Background: a parcel ledge on a delivery drone swings between two plastic cheeks. This part is its pivot.

Requirements, measured along the pivot from the ledge's middle:
- The ledge turns on two dry bushes of 4 mm bore, from 26 to 30 mm on each side.
- The cheeks have 4 mm holes, from 30.5 to 36 mm on each side.
- A hard landing puts 500 N across the pivot, up to 350 N of it at one end.
- The ledge swings 89° at each delivery.
- The pivot goes in from the side after the ledge is in place, must not wander out, and must come out again for service.
- Rain and dew.
- Yearly need: 200.

Dry bushes want a smooth, hard-wearing shaft that doesn't rust, so the pin is turned from cold-drawn 303 stainless, ground to 3.96 mm and passivated. That leaves 0.04 mm of play in the 4 mm bores.

The worst end carries 350 N across the 0.5 mm gap between bush and cheek. The shear there is 350/12.3 mm² = 28 MPa. Bending asks more. From the middle of the bush to the middle of the cheek is 5.25 mm, so the pin sees up to 350 × 5.25 = 1840 N mm, and with a section modulus of 6.1 mm³ that makes 300 MPa. Annealed 303 yields at about 240 MPa and could stay bent, so the bar is ordered cold-drawn, with a yield strength of at least 400 MPa.

A head would hold only one end, so both ends are alike: a groove of 3.2 mm diameter and 0.65 mm width takes a standard retaining clip just outside each cheek. The grooves start at 36.05 mm, beyond the cheeks, so they weaken no loaded section. With either clip off, the pin slides out to the other side.

The pin is 77 mm long, which leaves 1.8 mm of metal beyond each groove to back the clip. Small chamfers lead it through the bushes.

The part in build123d (millimetres):

```python
"""Catch pin."""

from build123d import *

EDGE = 0.4  # lead-ins
PIN_PLAY = 0.04
CATCH_BUSH = (4, 5.5, 4)
CHEEK_X = 36


def turned(*points):
    """A solid of revolution about z from (radius, z) points."""
    with BuildPart() as part:
        with BuildSketch(Plane.XZ):
            Polygon(*points, align=None)
        revolve(axis=Axis.Z)
    return part.part


CLIP_GROOVE, CLIP_AT = (3.2, 0.65), CHEEK_X + 0.05  # DIN 6799 3.2


def catch_pin_profile():
    r, neck, groove, end = (CATCH_BUSH[0] - PIN_PLAY) / 2, CLIP_GROOVE[0] / 2, CLIP_AT + CLIP_GROOVE[1], CHEEK_X + 2.5
    half = [(0, end), (r - EDGE, end), (r, end - EDGE), (r, groove), (neck, groove), (neck, CLIP_AT), (r, CLIP_AT)]
    return half + [(x, -z) for x, z in reversed(half)]


with BuildPart() as pin:
    add(turned(*catch_pin_profile()))

result = pin.part
```
